A servo rotor has one of these at each end of its magnets, so 6,000 a year. The plate holds the magnets endwise and gives their glass bandage a place to end.

Take the end of the rotor core as zero and measure outward. The shaft seat is 33.9. At the front, a shaft shoulder 38 across stands at 6. The magnets lie between radius 29 and 37 and end at the core's face. The bandage, 0.4 thick, runs over them at 74 diameter and must come down onto the plate without a sharp bend. A securing ring then traps its end: bore 71.9 from 4 to 10, then a lip of 66 bore that closes over the tip.

The rotor must pass a stator bore of 76. It turns at 2,000 rpm and runs near 95 °C. The plate must not short-circuit the magnets' flux.

Aluminium 6061-T6 is non-magnetic, so it leaves the flux alone. Being a plain ring, the plate is turned from tube and parted off.

Its inner face covers the full height of the magnets, out to 74. After a land of 2 mm the outside falls at 45° to 71, so the tape follows a gentle slope. Over the 71 rim the 0.4 mm tape measures 71.8, which leaves a thin glue gap in the 71.9 ring.

The web is 6 thick, and at the front it bears on the shaft's shoulder. The rim runs on to 10, to meet the ring's lip. Between them the outer face is recessed to 64 diameter, so the rim passes over the shoulder and keeps a 3.5 mm wall.

The bore is 34, which leaves 0.05 all round for the bond to the seat. Chamfers of 0.6 lead it onto the shaft.

CAD program (CadQuery, mm):

```python
"""End plate."""

import cadquery as cq

LEAD_IN = 0.6
CORE_BORE = 34
MAGNET_D = 74
END_L, END_WEB, END_LAND, END_RIM_D, END_RECESS_D = 10, 6, 2, 71, 64


def end_plate_outline():
    """The outside of an end plate, from the face that meets the magnets."""
    return [
        (MAGNET_D / 2, 0),
        (MAGNET_D / 2, END_LAND),
        (END_RIM_D / 2, END_LAND + (MAGNET_D - END_RIM_D) / 2),
        (END_RIM_D / 2, END_L),
    ]


bore = CORE_BORE / 2
plate = (
    cq.Workplane("XZ")
    .polyline([
        (bore + LEAD_IN, 0),
        *end_plate_outline(),
        (END_RECESS_D / 2, END_L),
        (END_RECESS_D / 2, END_WEB),
        (bore + LEAD_IN, END_WEB),
        (bore, END_WEB - LEAD_IN),
        (bore, LEAD_IN),
    ])
    .close()
    .revolve(360, (0, 0, 0), (0, 1, 0))
)

result = plate
```
